Background: a walking robot's leg unit has two upright side plates with a flat plate on top. This part ties the three together at one end of the unit.

Requirements:
- The side plates' inner faces are 40 mm apart and must stay parallel.
- Each side plate has one M4 clearance hole, 13 mm below the underside of the top plate.
- The top plate has two M4 clearance holes, 13 mm either side of the middle, straight above the line of the side holes.
- A motor flange lifts out past the part, 5 mm from the hole line on one side. A hip axle's collar lies 11 mm away on the other.
- It passes on the hip loads of the legs, up to 61 N.
- Screws must be removable many times.
- 16 a year, as light as is practical.

All faces are flat and square, so the block starts as 8 × 18 mm flat bar in 6061-T6. It is sawn, and its ends are milled to 40 mm, the one length that sets the side plates parallel.

The width comes from the motor flange, 5 mm from the hole line. A block 8 mm wide leaves 1 mm of clearance and 2 mm of metal beside each M4 thread.

Each end is tapped M4, 11 mm deep, 13 mm below the top. The two top holes are 8.5 mm deep. With the drill point they end at 9.7 mm, while the end threads begin 11 mm down, so 1.3 mm of metal stays between them where they cross. That crossing is why the block is 18 mm high and the top threads are short.

A 12 mm hole through the middle takes out metal that carries little, and leaves 3 mm above and below.

CAD program (CadQuery, mm):

```python
"""Corner block. Its top face is y = 0."""

import math
import cadquery as cq

CASE_HALF = 18
LID_T = 2
DRIVE_HALF = CASE_HALF + LID_T
TOP_Y = 77
BLOCK_W = 8
BLOCK_H = 18
BLOCK_SCREW_Y = 64
BLOCK_TOP_Z = 13
PITCH = {3: 0.5, 4: 0.7, 5: 0.8}


def blind_hole(z, d, depth):
    """A drilled hole with its point."""
    point = d / 2 / math.tan(math.radians(59))
    return (
        cq.Workplane("XY", origin=(0, 0, z))
        .polyline([(0, 0), (d / 2, 0), (d / 2, -depth), (0, -depth - point)])
        .close()
        .revolve(360, (0, 0), (0, 1))
    )


BLOCK_TOP_HOLE, BLOCK_THREAD_L, BLOCK_WINDOW = 8.5, 11, 12

block = cq.Workplane("XY").box(BLOCK_W, BLOCK_H, 2 * DRIVE_HALF).translate((0, -BLOCK_H / 2, 0))
for end in ("<Z", ">Z"):
    block = (
        block.faces(end)
        .workplane(origin=(0, BLOCK_SCREW_Y - TOP_Y, 0))
        .cboreHole(4 - PITCH[4], 4, BLOCK_THREAD_L, depth=DRIVE_HALF)
    )
for z in (-BLOCK_TOP_Z, BLOCK_TOP_Z):
    block = block.cut(blind_hole(z, 4, BLOCK_TOP_HOLE))
window = (
    cq.Workplane("YZ")
    .center(-BLOCK_H / 2, 0)
    .circle(BLOCK_WINDOW / 2)
    .extrude(BLOCK_W, both=True)
)

result = block.cut(window)
```
